- 306,000 a year, 102 to a rotor: the sheets that carry the magnets of a ten-pole servo motor and close their magnetic circuit.
- Datum: shaft axis, mm.
- Shaft: 22 diameter, with a groove 4 wide whose floor is 9.6 from the axis.
- Magnets: ten round the rim, 36° apart, each 12.4 wide with a flat base 21 from the axis and a crown at 24.7. They are glued on and must sit evenly.
- The stack turns with the field, so its flux is nearly steady.
- Peak torque of the whole stack 13.12 N m; up to 4,500 rpm.
- The sheets must hold together as one stack, inside a closed motor.

With nearly steady flux, thin low-loss sheet would bring little. M400-50A at 0.5 mm does, and its bonding varnish bakes the sheets into one block. At 306,000 a year a compound die pays, and it cuts bore and magnet seats in one stroke, so they stay true to each other.

Each seat is 12.5 mm wide, 0.1 more than the magnet. Between seats the 45.2 mm rim leaves ribs 0.7 mm high, which space the magnets without a jig. Inside a seat there are 10 mm of steel down to the bore for the flux.

The bore is 22.06 mm, so the sheets slide on and adhesive fills the play. A nib 3.9 mm wide is punched in one piece with the sheet and saves a loose key. At peak torque each nib takes about 12.5 N, or 25 MPa on its flank, even with no help from the adhesive.

The part in CadQuery (millimetres):

```python
"""Rotor lamination."""

import cadquery as cq

ROTOR_SHEET = 0.5
POLES = 10
MAGNET_SEAT = 21
MAGNET_W = 12.4
ROTOR_CORE_D = 45.2
ROTOR_SEAT_D, ROTOR_PLAY, KEY_W, KEY_DEPTH = 22, 0.06, 4, 1.4

lamination = (
    cq.Workplane("XY")
    .circle(ROTOR_CORE_D / 2)
    .circle((ROTOR_SEAT_D + ROTOR_PLAY) / 2)
    .extrude(ROTOR_SHEET)
    .polarArray(MAGNET_SEAT, 0, 360, POLES)
    .rect(4, MAGNET_W + 0.1, centered=(False, True))
    .cutBlind(ROTOR_SHEET)
)

key = (
    cq.Workplane("XY")
    .center(ROTOR_SEAT_D / 2 - KEY_DEPTH + 0.2, 0)
    .rect(KEY_DEPTH, KEY_W - 0.1, centered=(False, True))
    .extrude(ROTOR_SHEET)
)

result = lamination.union(key)
```
